Places are measured from the motor's mounting face, minus being rearward.

- Carries a motor's armature and drives a machine at 1,750 rpm with 3.05 N·m.
- Driven hub: bore 15.875 mm, shaft end at +52.3, shoulder at +4.8, key 4.76 mm square and 35 mm long.
- Front seal: 24 mm bore, +1.5 to −5.5.
- Front bearing: 25 mm bore, −10 to −25, held both ways; a 1.2 mm circlip is available.
- Core: 28 mm bore, −65 to −193.
- Commutator: 22 mm bore, −249 to −287.
- Rear bearing: 17 mm bore, −289 to −301.
- Rear seal: 15 mm bore, −303.5 to −310.5.
- Fan: 14 mm bore with flats 12 mm apart, −314 to −330, with a 1 mm circlip. A cover stands at −337.
- Loads: 400 N radial at +30, 200 N thrust either way.
- The front end is hosed with acid and caustic.
- 3,000 a year.

Everything must slide on from one end or the other, so the shaft falls away in steps from a single 31 mm collar between −25 and −65. The front bearing stops on the collar's front, with a circlip groove ahead of it. The core stops on its rear, and commutator, rear bearing and fan follow over ever smaller seats.

The stub is fixed at 15.875 mm. Bending at its shoulder is 400 × 25.2 = 10.1 N·m, or 26 MPa, and the torque adds 4 MPa of shear. Strength is no problem, so 303 is chosen because it turns freely. It pits sooner than 304.

Bar is turned, milled for keyseat and fan flats, and ground between centres on the fits. The bearing seats are 0.01 mm over their bores, the core seat 0.02 mm and the commutator seat 0.04 mm. The seats of core and commutator are also knurled, though the program draws them plain.

A cone from 21.5 to 24 mm leads the front seal's lip on without cutting it. The keyseat is 4.74 mm wide, so the 4.76 mm key sits snugly until the hub covers it.

The part in build123d (millimetres):

```python
"""Shaft."""

from itertools import pairwise
from math import radians, tan
from build123d import *

STUB_D, STUB_X, SHOULDER_X = 15.875, 52.3, 4.8
KEY_W = 4.76
KEYSEAT_L = 38
KEYSEAT_FLOOR = 5.2
KEYSEAT_W = KEY_W - 0.02
FRAME_L = 222
FRONT_X = -32
MIDDLE_X = FRONT_X - FRAME_L / 2
FRONT_BEARING = (25, 52, 15)
FRONT_BEARING_X = -25
REAR_BEARING = (17, 40, 12)
REAR_BEARING_X = -301
FRONT_SEAL, REAR_SEAL = (24, 35, 7), (15, 30, 7)
SEAL_CONE = (21.5, 2.5)
FRONT_CIRCLIP, FAN_CIRCLIP = (23.9, 1.2, 3, 4.4), (13.4, 1, 2.1, 3.5)  # DIN 471: groove, thickness, back, lugs
CORE_BORE = 28
CORE_L = 128
CORE_AHEAD = 14  # of the frame's middle; core and magnets so bring the weight over the feet
CORE_X = MIDDLE_X + CORE_AHEAD
COMM_X = -285
BAR_L = 34
COMM_BORE = 22
COMM_LIP = 2
FAN_X = -314
FAN_L = 16
FAN_SEAT = 14
FAN_FLATS = 12
FAN_CIRCLIP_X = FAN_X - FAN_L - 0.1
SHAFT_END_X, COLLAR_D, WAIST_D, CENTRE_D = -333, 31, 26, 5
SHAFT_STEPS = [(STUB_D, SHOULDER_X), (FRONT_SEAL[0], -7), (FRONT_BEARING[0] + 0.01, FRONT_BEARING_X),
               (COLLAR_D, CORE_X + CORE_L / 2), (CORE_BORE + 0.02, CORE_X - CORE_L / 2), (WAIST_D, COMM_X + BAR_L + COMM_LIP),
               (COMM_BORE + 0.04, REAR_BEARING_X + REAR_BEARING[2]), (REAR_BEARING[0] + 0.01, REAR_BEARING_X - 1),
               (REAR_SEAL[0], FAN_X), (FAN_SEAT, SHAFT_END_X)]
SHAFT_GROOVES = [(FRONT_CIRCLIP[0], FRONT_BEARING_X + FRONT_BEARING[2], FRONT_CIRCLIP[1] + 0.1),
                 (FAN_CIRCLIP[0], FAN_CIRCLIP_X - FAN_CIRCLIP[1] - 0.1, FAN_CIRCLIP[1] + 0.1)]  # diameter, rear wall, width
DOWN = (Align.CENTER, Align.CENTER, Align.MAX)


def turned(*outline):
    """A solid of revolution about z, from (radius, z) points."""
    with BuildPart() as part:
        with BuildSketch(Plane.XZ):
            Polygon(*outline, align=None)
        revolve(axis=Axis.Z)
    return part.part


def shaft_outline():
    """The shaft's outline from the drive end; every step has a lead-in, which is all there is of the smallest."""
    outline = [(STUB_D / 2 - 0.4, STUB_X), (STUB_D / 2, STUB_X - 0.7), (STUB_D / 2, SHOULDER_X),
               (SEAL_CONE[0] / 2, SHOULDER_X), (FRONT_SEAL[0] / 2, SHOULDER_X - SEAL_CONE[1])]
    for (d, z), (after, _) in pairwise(SHAFT_STEPS[1:]):
        low, high, way = min(d, after) / 2, max(d, after) / 2, 1 if after > d else -1
        outline += [(low, z), *[(high - 0.4, z)] * (high - low > 0.8), (high, z - 0.7 * way)][::way]
    return outline + [(FAN_SEAT / 2, SHAFT_END_X + 0.7), (FAN_SEAT / 2 - 0.4, SHAFT_END_X)]


centre = CENTRE_D / 2 / tan(radians(30))
with BuildPart() as shaft:
    add(turned((0, STUB_X - centre), (CENTRE_D / 2, STUB_X), *shaft_outline(), (CENTRE_D / 2, SHAFT_END_X), (0, SHAFT_END_X + centre)))
    for d, z, width in SHAFT_GROOVES:
        add(turned((d / 2, z), (COLLAR_D, z), (COLLAR_D, z + width), (d / 2, z + width)), mode=Mode.SUBTRACT)
    with BuildSketch(Plane.XZ.offset(-KEYSEAT_FLOOR)):
        with Locations((0, STUB_X)):
            SlotOverall(2 * KEYSEAT_L, KEYSEAT_W, rotation=90)
    extrude(amount=-KEY_W, mode=Mode.SUBTRACT)
    with Locations((0, 0, FAN_X)), PolarLocations(FAN_FLATS / 2 + 2, 2, 90):
        Box(4, FAN_SEAT, FAN_X - SHAFT_END_X, align=DOWN, mode=Mode.SUBTRACT)  # flats that drive the fan

result = shaft.part
```
